A webcam has to look forward from the front edge of a robot's side deck. Design its stand; we need one. The datum is a point on the deck 11 mm behind its front edge.
- Deck: 1.2 mm sheet. Two 2.9 mm tapping screws come up through it, 5 mm behind the datum and 6 mm to either side.
- Webcam: 48 x 24 mm base, centred 46 mm ahead, with a 1/4-20 thread 7 mm deep, 38 mm ahead. Its screw is 12.7 mm long.
- Its underside should be 15 to 30 mm above the deck.
- A decorative belt hangs on the outer side by two tapping screws, 7 and 14 mm ahead and 17.5 mm up; that side is 12 mm from the middle.
- A cable tie, 3.6 mm wide, goes round the stand.
- Expect a 20 N knock on the camera.

The camera sits beyond the deck's edge, so the stand is a short post with a shelf that reaches forward. The post is 20 x 24 mm and 14 mm high, enough for the cable tie. The shelf ends 52 mm ahead of the datum, 6 mm past the camera's middle, and its top is 21 mm above the deck.

The shelf is 7 mm thick. The 12.7 mm screw then enters the camera by 5.7 mm and doesn't bottom. A 20 N knock at the camera's front edge, 60 mm from the post, gives 20 x 60 / 196 = 6 MPa.

It is printed in PETG, upside down. The shelf's flat top lies on the bed, the post grows from it without supports, and the layers run along the shelf, where it bends. The camera's hole is 6.6 mm. Deck and belt screws cut their own threads in 2.4 mm pilot holes, so there are no nuts to reach.

CAD program (CadQuery, mm):

```python
"""Camera stand."""

import cadquery as cq

TAPPING_PILOT = 2.4
DECK_Z = 151
STAND_AT, STAND_POST, SHELF_LENGTH, SHELF_Z, SHELF_THICK, STAND_SCREWS = (86, -176), (20, 24), 62, 165, 7, [(-5, -6), (-5, 6)]
CAMERA_SCREW_X = 124
BELT_SCREWS = (93, 100)

length, width = STAND_POST
rise = SHELF_Z - DECK_Z

result = (
    cq.Workplane("XZ")
    .polyline([
        (-length / 2, 0),
        (length / 2, 0),
        (length / 2, rise),
        (SHELF_LENGTH - length / 2, rise),
        (SHELF_LENGTH - length / 2, rise + SHELF_THICK),
        (-length / 2 + 4, rise + SHELF_THICK),
        (-length / 2, rise),
    ])
    .close()
    .extrude(width / 2, both=True)
    .copyWorkplane(cq.Workplane("XY"))
    .pushPoints(STAND_SCREWS)
    .circle(TAPPING_PILOT / 2)
    .cutBlind(10)
    .copyWorkplane(cq.Workplane("XY"))
    .center(CAMERA_SCREW_X - STAND_AT[0], 0)
    .circle(6.6 / 2)
    .cutBlind(rise + SHELF_THICK)
    .copyWorkplane(cq.Workplane("XZ", origin=(0, -width / 2, 0)))
    .pushPoints([(x - STAND_AT[0], rise + SHELF_THICK / 2) for x in BELT_SCREWS])
    .circle(TAPPING_PILOT / 2)
    .cutBlind(-9)
)
```
